- The frame of a sofa bed's folding backrest has two of these, along its upper and lower edges: 3,000 a year.
- Datum: mid-length. The frame is 1,958 mm long and 608 high.
- Seven ribs, 30 mm thick, cross it at 0, ±313.8, ±627.7 and ±941.5 mm. Those at 0 and ±941.5 carry the hinges and are 75 mm wide; the others are 40.
- Sheets are glued on both faces, so ribs and rails must be flush.
- Room: bolt nuts in the hinge ribs begin 69 mm from the frame's lower edge.
- Loads: 300 N from a person leaning midway between two hinge ribs; in the bed, half of a 110 kg sleeper spread along the rail, over supports at 0 and ±885.
- Dry indoor use.

Flush faces on both sides call for half laps. The rail is pine, 60 x 30 mm and 1,958 long, with seven housings 15 mm deep routed across one face. Three are 75 mm wide for the hinge ribs and four are 40. The end housings run out at the rail's ends. The pattern is symmetrical, so one piece serves top and bottom.

The 60 mm width gives each lap a broad glue face and stays 9 mm clear of the hinge nuts.

The weak section is the 15 mm left under a housing. With 300 N midway between hinge ribs, the moment at the nearest lap is 150 x 334 = 50 N·m, or 22 MPa if the rail worked alone. The sleeper's spread load gives less, about 30 N·m. The glued ribs and sheets help in both cases.

CAD program (CadQuery, mm):

```python
"""Backrest rail."""

import cadquery as cq

CLOTH = 1  # velvet and black lining; the wadding is counted in the foam
BED_L = 2000
BORDER = 20
FRAME_T, LONG_RAIL_W, WIDE, NARROW = 30, 60, 75, 40  # pine frame, its rails and bars
INSET = CLOTH + BORDER
FRAME_L = BED_L - 2 * INSET
BAR_Y = (FRAME_L - WIDE) / 2
BAR_YS = [k * BAR_Y / 3 for k in range(-3, 4)]
HINGE_YS = BAR_YS[::3]
EDGE = (False, True, False)

wide_ys = HINGE_YS

rail = cq.Workplane("XY").box(LONG_RAIL_W, FRAME_L, FRAME_T, centered=EDGE)
for y in BAR_YS:
    rail = rail.cut(
        cq.Workplane("XY", origin=(0, y, FRAME_T / 2))
        .box(LONG_RAIL_W, WIDE if y in wide_ys else NARROW, FRAME_T, centered=EDGE)
    )

result = rail
```
